When a toy robot folds, its chest must turn 91° about the shoulder axis, and this piece carries the chest's left side on a fixed, slightly tapered sleeve about 12.7 mm across, 60,000 a year. From the shoulder axis and the robot's middle plane, a toothed rocker that turns at the same rate has its axis 3.5 mm behind and 19.7 mm below, with teeth from 34.6 to 40.4 mm out and, from there to 41.9 mm, a shroud of 10.9 mm radius over them; the chest offers two bosses for 2.6 mm tapping screws, 38.7 mm out, 13.5 and 30 mm below, with their ends 31 mm ahead. The arm begins 47.4 mm out, and with the chest blocked the drive can put about 0.65 N m on this side.

Equal turning at 20 mm centres calls for equal sectors of module 1 with 20 teeth. At 0.65 N m the tooth force is 65 N on a width of 4.8 mm, about 42 MPa, which acetal bears for an occasional stall. Acetal also slides on the sleeve without much wear.

Only a sector of 144° is toothed: enough for the 91° of travel with teeth in mesh at both ends. The bore follows the sleeve's taper with about 0.37 mm of play, and is 12.4 mm long to keep the chest from twisting.

A tongue 2.9 mm thick reaches forward and down to the chest's two bosses. Its screw holes are slots open to the inboard side, so the piece is injection moulded with a straight draw along the shoulder axis and needs no side core. The body is hollowed to 2 mm walls, with about 1.7 mm left round the bore.

The model, in CadQuery:

```python
"""Left shoulder block, in millimetres.

x runs outward from the robot's middle plane, the robot faces -y, and z is up. The shoulder axis lies at y = 17, z = 237.
"""

import math
import cadquery as cq

WALL = 2
DRAFT = 1  # degrees, on walls
PIN_DRAFT, RIB_DRAFT = 0.6, 0.55  # degrees, on bosses and in bores; on ribs and seats
CLEAR_D = 2.8
SHOULDER = (17, 237)
ROCKER_ANGLE = -80  # from the shoulder axis to the rocker's
SECTOR = (1, 20, 0)
BACKLASH, DEDENDUM, ROOT_ROUND = 0.2, 1.25, 0.25  # modules: in a pair; below the pitch circle; height of the rounded root
SLEEVE_D = 13
SECTOR_X = (34.6, 39.4)
CHEST_HALF = 47
BLOCK = [(-1.8, 228.6), (25.4, 228.6, 8.3), (25.4, 247.3, 1), (-1.8, 247.3, 1)]
BLOCK_SCREWS, BLOCK_TAB_Y, BLOCK_TONGUE_X = [(38.7, 223.5), (38.7, 207)], (-14, -11.5), (41.5, 44.4)
BLOCK_ROOT = [(-2.2, 228.2), (3, 228.2), (3, 235), (-2.2, 235)]  # where the tongue joins the block


def lean(depth, degrees=DRAFT):
    """How far a drafted wall leans over that depth."""
    return abs(depth) * math.tan(math.radians(degrees))


def polar(at, radius, degrees):
    return at[0] + radius * math.cos(math.radians(degrees)), at[1] + radius * math.sin(math.radians(degrees))


def ring(x, inset):
    """The block's outline, moved in by inset, as a wire across x."""
    (y0, z0), (y1, _, low_round), (_, z1, top_round), _ = BLOCK
    y0, z0, y1, z1 = y0 + inset, z0 + inset, y1 - inset, z1 - inset
    r, s = max(low_round - inset, 0.2), max(top_round - inset, 0.2)
    return (
        cq.Workplane("YZ", origin=(x, 0, 0))
        .moveTo(y0, z0)
        .lineTo(y1 - r, z0)
        .tangentArcPoint((r, r))
        .lineTo(y1, z1 - s)
        .tangentArcPoint((-s, s))
        .lineTo(y0 + s, z1)
        .tangentArcPoint((-s, -s))
        .close()
        .val()
    )


def stack(*levels):
    """A solid along x through levels (x, inset) of the block's outline."""
    return cq.Workplane(obj=cq.Solid.makeLoft([ring(*level) for level in levels], True))


def prism(outline, x0, x1):
    return cq.Workplane("YZ", origin=(x0, 0, 0)).polyline(outline).close().extrude(x1 - x0)


def spur(gear, x0, x1, at=(0, 0), turn=0.0, backlash=BACKLASH):
    """An involute gear, 20 degrees, with rounded roots, along x, with a tooth at the angle turn."""
    m, z, shift = gear
    base, root, tip = m * z / 2 * math.cos(math.radians(20)), m * (z / 2 - DEDENDUM + shift), m * (z / 2 + 1 + shift)
    fillet_top = root + m * ROOT_ROUND
    foot = max(base, fillet_top)

    def involute(r):
        a = math.acos(min(base / r, 1))
        return math.tan(a) - a

    def half(r):
        thickness = math.pi / 2 + 2 * shift * math.tan(math.radians(20)) - backlash / 2
        return math.degrees(thickness / z + involute(m * z / 2) - involute(r))

    def point(r, side, k):
        return polar(at, r, turn + 360 * k / z + side * half(r))

    face = cq.Workplane("YZ", origin=(x0, 0, 0)).moveTo(*point(fillet_top, -1, 0))
    for k in range(z):
        face = (
            face.lineTo(*point(foot, -1, k))
            .threePointArc(point((foot + tip) / 2, -1, k), point(tip, -1, k))
            .lineTo(*point(tip, 1, k))
            .threePointArc(point((foot + tip) / 2, 1, k), point(foot, 1, k))
            .lineTo(*point(fillet_top, 1, k))
            .threePointArc(point(root, 0, k + 0.5), point(fillet_top, -1, k + 1))
        )
    return face.close().extrude(x1 - x0)


def screw_slot(at, ys):
    """A slot through a plate that lies across y, open toward -x, for a screw at (x, z)."""
    x, z = at
    r = CLEAR_D / 2
    return (
        cq.Workplane("XZ", origin=(0, ys[1] + 0.2, 0))
        .moveTo(x - 10, z - r - 0.2)
        .lineTo(x, z - r)
        .threePointArc((x + r, z), (x, z + r))
        .lineTo(x - 10, z + r + 0.2)
        .close()
        .extrude(ys[1] - ys[0] + 0.4)
    )


def make_left_shoulder_block():
    """Carries the chest on the torso's sleeve; its teeth mesh with the rocker's."""
    (inner, outer), (tongue, tongue_face), ((_, high), (_, low)) = SECTOR_X, BLOCK_TONGUE_X, BLOCK_SCREWS
    depth = CHEST_HALF - inner

    sector = prism([SHOULDER, *(polar(SHOULDER, 20, ROCKER_ANGLE + a) for a in (-27, 20, 70, 117))], inner, outer)
    block = spur(SECTOR, inner, outer, at=SHOULDER, turn=ROCKER_ANGLE).intersect(sector)

    top = lean(depth - 1)
    block = block.union(stack((inner, 0), (CHEST_HALF - 1, top), (CHEST_HALF, top + 1)))

    front, back = BLOCK_TAB_Y  # front of the tongue into the chest
    block = block.union(
        prism([(front, low - 4), (-9, low - 4), *BLOCK_ROOT[1:], (front, high + 6)], tongue, tongue_face)
    ).union(prism(BLOCK_ROOT, inner, tongue))
    for z in (high, low):
        block = block.union(
            cq.Workplane("ZY", origin=(tongue, (front + back) / 2, z))
            .rect(8, back - front)
            .extrude(tongue - inner - 1, taper=RIB_DRAFT)
        )

    centre, way = cq.Vector(inner, *SHOULDER), cq.Vector(1, 0, 0)
    boss = cq.Solid.makeCone(16.6 / 2, 16.6 / 2 + lean(depth, PIN_DRAFT), depth, centre, way)
    cavity = stack((inner, WALL), (CHEST_HALF - WALL, WALL + lean(depth - WALL)))
    block = block.cut(cavity.cut(cq.Workplane(obj=boss)))

    bore_r = (SLEEVE_D + 0.05) / 2
    bore = cq.Solid.makeCone(bore_r + lean(depth, RIB_DRAFT), bore_r, depth, centre, way)
    block = block.cut(cq.Workplane(obj=bore))
    for at in BLOCK_SCREWS:
        block = block.cut(screw_slot(at, BLOCK_TAB_Y))
    return block


result = make_left_shoulder_block()
```
